The lower end of a double-acting air cylinder needs a cover that seals the barrel, holds the rod's guide and seal, and stops the piston; 300 are needed a year. Counting upwards from the flat plate it stands on, which has a 26 mm hole, the barrel's bore is 82 mm for the first 10 mm and then narrows to 81.2 mm, the piston's face must stop at 14 mm, and air enters through a 2.5 mm hole centred at 11.5 mm. The rod is 24.92 mm in diameter and runs in a bronze bush 29 mm outside and 9 mm long; air is at up to 7 bar, the piston lands with up to 3.52 kN, and the temperature stays below 80 °C.

Air presses this cover onto the plate below, so it needs no screws of its own: the barrel's step traps an 81.9 mm disc, 10 mm thick. Aluminium is enough and is turned.

A 40 mm boss stands 4 mm higher and stops the piston at 14 mm. That leaves a ring of space around it where the air enters, so pressure acts on most of the piston's underside from the start.

One 29 mm bore, 12.3 mm deep from below, takes first the rod's O-ring and then the bush, which closes the 3.3 mm wide gland; no internal groove has to be cut. The thrust passes down the boss's wall: 3,520 N on 596 mm² is 6 MPa. A groove with a 78.8 mm root squeezes a 2 mm O-ring by 20% against the barrel.

CAD program (FreeCAD, mm):

```python
"""Rod cover."""

import FreeCAD as App
import Part
from FreeCAD import Vector

END_D = 82
END_SEAT = 10
END_BOSS = 4
ROD_D = 25
ROD_BUSH_OD = 29
ROD_BUSH_L = 9
ROD_SEAL_W = 3.3
END_SEAL = (78.8, 1.4, 4.1)


def disc(d, z0, z1):
    return Part.makeCylinder(d / 2, z1 - z0, Vector(0, 0, z0))


def groove(d, z0, z1):
    return disc(d + 10, z0, z1).cut(disc(d, z0, z1))


cover = disc(END_D - 0.1, 0, END_SEAT)
cover = cover.fuse(disc(40, 0, END_SEAT + END_BOSS)).removeSplitter()  # stops the piston
cover = cover.cut(groove(*END_SEAL))
cover = cover.cut(disc(ROD_BUSH_OD, 0, ROD_BUSH_L + ROD_SEAL_W))
cover = cover.cut(disc(ROD_D + 0.3, 0, END_SEAT + END_BOSS))

result = cover
Part.show(result)
```
